An air gripper that closes on nothing must not lean on its levers. This piece rides on the piston rod and ends the stroke instead. It also passes the return spring's force to the rod.

Datum: the rod's shoulder, 7.5 mm in diameter, with the piston at rest.
- Rod: 4.97 mm in diameter ahead of the shoulder.
- Fixed stop face: 8.2 mm ahead, with a 5.3 mm hole. The piston must stop after 2.6 mm.
- Return spring: 7.8 mm inside, 9.2 mm outside, 3.5 mm long when solid. It stands between this piece and the stop face and pushes with 9.8 to 13.3 N.
- Cylinder around it all: 10 mm.
- Stopping force: up to 42 N, 180 times a minute.
- 4,000 a year, in greased air.

The length sets the stroke: 8.2 - 2.6 = 5.6 mm. That makes it the one size to watch, so the sleeve is turned from stainless 303 bar and faced to length last.

The tube is 7.4 mm outside, which leaves 0.2 mm a side inside the spring and centres the coils. Its 5.1 mm bore slips over the rod. The stop carries 42 N on about 16 mm² of end face, less than 3 MPa.

At the rear a flange of 9.5 mm takes the spring's full 9.2 mm and still clears the cylinder by 0.25 mm a side. It is 0.6 mm thick. With the piston fully forward the spring then has 5.6 - 0.6 = 5.0 mm, which is 1.5 mm more than its solid length, so the sleeve always stops the piston before the coils do.

CAD program (OpenSCAD, mm):

```openscad
// Stopper sleeve.

$fn = 96;

BORE_END = 25.8;
SPIGOT_DEPTH = 1;  // free depth of the locating recess in the body's rear end
ROD_D = 5;
SLIP = 0.05;  // clearance of parts that are pushed together
BREAK = 0.2;
CLIP_T = 1;
COVER_Z = SPIGOT_DEPTH + CLIP_T;
COVER_L = 4;
BUMPER_T = 2.1;
BUMPER_POCKET = 1.5;
BUMPER_Z = COVER_Z + COVER_L - BUMPER_POCKET;
STROKE = 2.6;  // of the piston
PISTON_Z = BUMPER_Z + BUMPER_T;
PISTON_L = 5.8;
PISTON_PILOT = 1;
WASHER_FITTED = 1.2;
MAGNET_T = 2;
ROD_Z = PISTON_Z + PISTON_L - PISTON_PILOT;
SPIGOT_L = PISTON_PILOT + WASHER_FITTED + MAGNET_T;
COLLAR_T = 1;
RING_T = 1;
STOPPER_D = 7.4;
STOPPER_FLANGE_D = 9.5;
STOPPER_FLANGE_T = 0.6;
STOPPER_Z = ROD_Z + SPIGOT_L + COLLAR_T;
STOPPER_L = BORE_END - RING_T - STROKE - STOPPER_Z;

module sleeve() {
    bore_r = (ROD_D + 2 * SLIP) / 2;
    rotate_extrude()
        polygon([
            [bore_r + BREAK, 0],
            [STOPPER_FLANGE_D / 2, 0],
            [STOPPER_FLANGE_D / 2, STOPPER_FLANGE_T],
            [STOPPER_D / 2, STOPPER_FLANGE_T],
            [STOPPER_D / 2, STOPPER_L - BREAK],
            [STOPPER_D / 2 - BREAK, STOPPER_L],
            [bore_r, STOPPER_L],
            [bore_r, BREAK]
        ]);
}

sleeve();
```
